A spring pack at one end of an air valve's spool returns it to centre. The cap encloses the pack and sets its length. Datum: joint face to the valve body, spool axis.
- Body section 40 x 25 mm, to be continued flush.
- Sleeve flange on the body's face: 19.9 mm diameter, 2 mm thick. The cap is centred on it and clamps it.
- Spring pack: 17 mm diameter, 24 mm long, between the flange's outer face and the cap. It presses on the cap with up to 79 N.
- The spool's tail moves ±4 mm inside, and trapped air must not hold it back.
- Two M3 x 30 socket screws, 16.5 mm sideways and 9 mm up or down on one diagonal, enter the body 5 mm.
- Dusty workshop, -10 to +60 °C; 3,000 needed yearly.

The flange and the 24 mm pack put the cap's inner floor 26 mm from the joint. A 2 mm floor makes the cap 28 mm long. The spring's mean circle, 15 mm wide, lies only 1.25 mm inside the wall, so the floor is lightly loaded. Bending leads: 6 × 79 N × 1.25 mm over π × 17.5 × 2² mm³ is about 2.7 MPa. Shear, 79 N over π × 17.5 × 2 mm², is under 1 MPa. The alloy yields at about 240 MPa.

Aluminium 6061-T6 bar of the body's section only needs sawing to length and milling from both ends, then paint on the outside. The joint face and the rooms are masked, because a coat of paint would fill the 0.05 mm a side that the recess leaves round the flange. All rooms are round and open to the joint face: a recess 20 mm wide and 1.9 mm deep for the flange, then a 17.5 mm room that gives the pack 0.25 mm all round. The step between them clamps the flange. A recess as deep as the flange is thick would leave no squeeze, and any excess depth would leave the flange loose. At 1.9 mm the flange stands 0.1 mm proud, and the screws squeeze it until the joint closes, so the pack keeps its 24 mm.

The flange is acetal, which yields at about 65 MPa. Squeezing it over the whole step, 17.5 to 19.9 mm across, could take 70.5 mm² × 65 MPa, or 4.6 kN, and two M3 screws give only about 2 kN each. So the room's mouth is widened to 19 mm for a depth of 0.5 mm. That leaves 27.5 mm² of step, and about 1.8 kN closes the joint.

A 2 mm hole through the floor lets the room breathe; it has no filter, so some dust can enter. Counterbores 3 mm deep sink the screw heads and leave 25 mm of grip, so an M3 x 30 enters the body by the 5 mm asked.

CAD program (CadQuery, mm):

```python
"""Spring cap."""

import cadquery as cq

WIDTH, HEIGHT, BAR_R, EDGE = 40, 25, 0.5, 0.3
CAP_L = 28
SCREW_CLEAR, SCREW_CBORE, SCREW_Y, SCREW_Z = 3.4, 5.8, 16.5, 9
SCREWS = [(-SCREW_Y, SCREW_Z), (SCREW_Y, -SCREW_Z)]
CBORE_DEPTH = 3
RECESS_DEPTH = 1.9  # the 2 mm flange stands 0.1 proud and is clamped
RECESS_D = 20
MOUTH_D, MOUTH_DEPTH = 19, 0.5  # narrows the step, so that the screws can close the joint
SPRING_ROOM_D, CAP_FLOOR, VENT_D = 17.5, 2, 2

back = cq.Workplane("YZ")
front = cq.Workplane("YZ", origin=(CAP_L, 0, 0))

cap = (
    cq.Workplane("YZ")
    .rect(WIDTH, HEIGHT)
    .extrude(CAP_L)
    .edges("|X")
    .fillet(BAR_R)
    .faces("|X")
    .edges()
    .chamfer(EDGE)
)
cap = cap.copyWorkplane(back).circle(RECESS_D / 2).cutBlind(RECESS_DEPTH)
cap = cap.copyWorkplane(back).circle(MOUTH_D / 2).cutBlind(RECESS_DEPTH + MOUTH_DEPTH)
cap = cap.copyWorkplane(back).circle(SPRING_ROOM_D / 2).cutBlind(CAP_L - CAP_FLOOR)
cap = cap.copyWorkplane(back).circle(VENT_D / 2).cutBlind(CAP_L)
cap = (
    cap.copyWorkplane(front)
    .pushPoints(SCREWS)
    .cboreHole(SCREW_CLEAR, SCREW_CBORE, CBORE_DEPTH)
)

result = cap
```
